Design the lower shell of the scooter's battery. It shows below the hull and must stay dry at 40 m, with 0.40 MPa on it. Datum: on the centre line of its underside, 2 forward of the middle; x across, y rearward, z up.

- Hull mouth, 34 up: 84 by 114, from 56 forward to 58 rearward, to be flush with it.
- Lid: closes the shell 31.2 up, with a lip 3 deep, 2.9 inside the outline. Behind each latch the lip steps in to x 36.5, from y 0.6 to 34.4.
- Cell frame: underside 13.0 up. It may be loaded at its rim and between cells; the inner solid spots are at x 19.4, y 0 and ±19.2, and at x -19.4, y ±9.6.
- Protection board: 32 by 68, centred on the datum, 9.4 to 11 up; its parts, 20 by 56, reach down to 5.
- Latches: one each side, 28 wide, centred at y 17.5, inner face at x 38.4. A hook reaches in to x 36.6 and carries the 1 kg pack 10.6 up at its root; its face rises to 11.2 at the tip.

Quantity: 20,000 a year.

The floor decides this piece. At 3.4 thick, as a clamped panel of 74 by 98, it would see 0.41 × 0.40 × (74/3.4)² = 78 MPa, and PC-ABS yields at about 55. So seven ribs, 2.5 thick, run in from the side walls at 12.9 high, 0.1 under the cell frame. Five of them end in heads 2.6 by 10 under the frame's inner spots. From there a toe slopes down to the floor and passes under the protection board. Four shorter ribs support the frame's rim at the ends.

The flame-retardant grade suits a cell housing. The walls are 2.8, and the heel is rounded where the floor turns up.

Each latch lies in a recess about 29 wide, thickened behind. The pocket under the hook's ledge runs out at the underside, so it draws with the cavity. The mould therefore has two plates and no slide, parted on the rim, with its sprue in the middle of the floor.

The part in CadQuery (millimetres):

```python
"""Battery case. The origin lies 25 below the brief's datum."""

import math
import cadquery as cq

DRAFT = 0.7
SLOPE = math.tan(math.radians(DRAFT))
CREST_Y = 30
FOOT_Z = 25
MOUTH_Z = 59
POD_FOOT = (39.8, 39, -41, -51, 11, 53)
POD_MOUTH = (42, 41.1, -46, -56, 10, 56)
LATCH_Y = 17.5
LATCH_W = 28
LEDGE_Z = 35.6
HOOK = 1.6
HOOK_SLOPE = 0.35
RIM_Z = 56.2
CELL_Z = 39.4
CELL_PITCH = 19.2
CELL_ROW = CELL_PITCH * math.sin(math.radians(60))
COLUMNS = [(1.5 - column) * CELL_ROW for column in range(4)]
FRAME_LIP = 1.4
CASE_FLOOR = 3.4
FLOOR_RIBS = [(COLUMNS[column], k * CELL_PITCH) for column, rows in ((0, (-1, 0, 1)), (3, (-1.5, -0.5, 0.5, 1.5))) for k in rows]
NODE = CELL_ROW / 3
FLOOR_RIB_T, RIB_HEAD = 2.5, (2.6, 10)  # a floor rib's head lies across its end
RIB_TOE = [(16.5, 33.6), (6.5, FOOT_Z + 2)]  # x and z; it runs out under the protection board
CASE_WALL = 2.8
BRIM_Z = MOUTH_Z - 0.5


def curve(points):
    """A smooth cubic that the points guide; it starts and ends on the first and the last."""
    spans = len(points) - 3
    knots = [points[0]]
    for k in range(1, spans):
        before, after = min(k, 2), min(spans - k, 2)
        a = points[k] + (points[k + 1] - points[k]) * (before / (before + 1))
        b = points[k + 2] + (points[k + 1] - points[k + 2]) * (after / (after + 1))
        knots.append((a + b) * 0.5)
    knots.append(points[-1])
    tangents = [(points[1] - points[0]) * 3, (points[-1] - points[-2]) * 3]
    return cq.Edge.makeSpline(knots, tangents=tangents, parameters=[float(k) for k in range(spans + 1)], scale=False)


def both(half):
    return [(-p[0], *p[1:]) for p in half[:0:-1]] + list(half)


def inset(points, by):
    """An open polygon, moved to its right."""
    ways = [cq.Vector(b[0] - a[0], b[1] - a[1], 0).normalized() for a, b in zip(points, points[1:])]
    mitres = [(a + b) * (by / (1 + a.dot(b))) for a, b in zip(ways[:1] + ways, ways + ways[-1:])]
    return [(p[0] + m.y, p[1] - m.x) for p, m in zip(points, mitres)]


def blend(loops, count=7):
    """Loops along the Bezier curve that the given loops guide."""
    def at(rows, t):
        return rows[0] if len(rows) == 1 else at([[[p + (q - p) * t for p, q in zip(e, f)] for e, f in zip(a, b)] for a, b in zip(rows, rows[1:])], t)
    return [at(loops, k / (count - 1)) for k in range(count)]


def lofted(*runs):
    """One solid through runs of loops that follow each other; the first loop and the last are flat."""
    wires = [[cq.Wire.assembleEdges([curve(edge) for edge in loop]) for loop in run] for run in runs]
    sides = [face for run in wires for face in cq.Solid.makeLoft(run, len(run) == 2).Faces() if face.geomType() != "PLANE"]
    ends = [cq.Face.makeFromWires(wires[0][0]), cq.Face.makeFromWires(wires[-1][-1])]
    return cq.Workplane(obj=cq.Solid.makeSolid(cq.Shell.makeShell(sides + ends)).fix())


def block(at, width, depth, height, r=0, draft=DRAFT):
    """A rib or pad that stands on at, and is drafted."""
    profile = cq.Sketch().rect(width, depth)
    if r:
        profile = profile.vertices().fillet(r).reset()
    return cq.Workplane("XY", origin=at).placeSketch(profile).extrude(height, taper=draft)


def pair(*solids):
    return [*solids, *(s.mirror("YZ") for s in solids)]


def pod_loop(row, z, wall=0):
    side, corner_x, corner_y, front, bend, rear = row
    shoulder = side - (CREST_Y - corner_y) * SLOPE
    flank = lambda y: corner_x + (shoulder - corner_x) * min(1, 2 * (y - corner_y) / (CREST_Y - corner_y)) + (y - corner_y) * SLOPE
    fore = [(0, front), (corner_x * 0.3, front), (corner_x - bend, corner_y - bend * 0.45), (corner_x, corner_y),
            *((flank(y), y) for y in (corner_y + bend, (corner_y + CREST_Y) / 2, CREST_Y - 12)), (side, CREST_Y)]
    aft = [(0, rear + 2), (side * 0.35, rear + 2), (side - 13, rear + 0.7),
           *((side - (y - CREST_Y) * SLOPE, y) for y in (rear, rear - 13, CREST_Y + 5, CREST_Y))]
    lines = inset(both(fore), -wall), inset(both(aft), wall)[::-1]
    for line in lines:
        line[0], line[-1] = (math.copysign(side - wall, line[0][0]), CREST_Y), (math.copysign(side - wall, line[-1][0]), CREST_Y)
    return [[cq.Vector(x, y, z) for x, y in line] for line in lines]


def recess_x(z):
    """The floor of the recess that a latch lies in, on the battery's side."""
    return 38.2 + (z - LEDGE_Z) * 0.035


def pack_skin(wall=0, floor=0):
    heel = blend([pod_loop(POD_FOOT, FOOT_Z + floor, 9.5), pod_loop(POD_FOOT, FOOT_Z + floor, wall + 0.9), pod_loop(POD_FOOT, FOOT_Z + 12, wall)], 5)
    return lofted(heel, [heel[-1], pod_loop(POD_MOUTH, MOUTH_Z, wall)])


def latch_recess():
    def level(x, z, half, rise=0):
        return cq.Wire.makePolygon([cq.Vector(x, LATCH_Y - half, z), cq.Vector(x + 8, LATCH_Y - half, z - rise),
                                    cq.Vector(x + 8, LATCH_Y + half, z - rise), cq.Vector(x, LATCH_Y + half, z)], close=True)
    half, deep = LATCH_W / 2 + 0.3, HOOK + 0.3
    ledge = recess_x(LEDGE_Z) - deep
    bed = cq.Solid.makeLoft([level(recess_x(20), 20, half + 0.5), level(recess_x(62), 62, half)], True)
    hook = cq.Solid.makeLoft([level(ledge - 0.3, 20, half + 0.3),
                              level(ledge, LEDGE_Z + deep * HOOK_SLOPE + 0.02, half, 8 * HOOK_SLOPE)], True)
    return cq.Workplane(obj=bed).union(cq.Workplane(obj=hook))


def recess_backing():
    """Carries the case's wall round a latch's recess."""
    return block((39.9, LATCH_Y, FOOT_Z), 8, LATCH_W + 7, BRIM_Z - FOOT_Z, draft=1.5)


def floor_rib(x, y, height):
    """From the wall to a head under the frame's node, and on down to the floor as a toe."""
    side, node, top = math.copysign(1, x), abs(x) - NODE, FOOT_Z + height
    outline = [(45, FOOT_Z + 2), (45, top), (node - RIB_HEAD[0] / 2, top), *RIB_TOE]
    profile = cq.Workplane("XZ", origin=(0, y + 5, 0)).polyline([(side * u, z) for u, z in outline]).close().extrude(10)
    rib = block((side * 25, y, FOOT_Z), 44, FLOOR_RIB_T, height).intersect(profile)
    return [rib, block((side * node, y, FOOT_Z), *RIB_HEAD, height, 0.8)] if abs(y) < 1.2 * CELL_PITCH else [rib]


height = CELL_Z - FRAME_LIP - 0.1 - FOOT_Z
# Ribs that lead the water's load from the floor into the lower cell frame, and pads behind the latches' ledges
ribs = [*(part for x, y in FLOOR_RIBS for part in floor_rib(x, y, height)),
        *(block((x, side * 48, FOOT_Z), FLOOR_RIB_T, 24, height) for x in COLUMNS[::2] for side in (1, -1)),
        *pair(block((37.4, LATCH_Y, FOOT_Z), 7.4, LATCH_W + 7.6, height), recess_backing())]
rib_limit = pack_skin(1.2, 1.5)
above_rim = cq.Workplane("XY", origin=(0, 0, RIM_Z)).box(200, 200, 20, centered=(True, True, False))

case = (
    pack_skin()
    .cut(pack_skin(CASE_WALL, CASE_FLOOR))
    .union(cq.Workplane("XY").newObject([rib.intersect(rib_limit).val() for rib in ribs]))
    .cut(above_rim)
)
for recess in pair(latch_recess()):
    case = case.cut(recess)

result = case
```
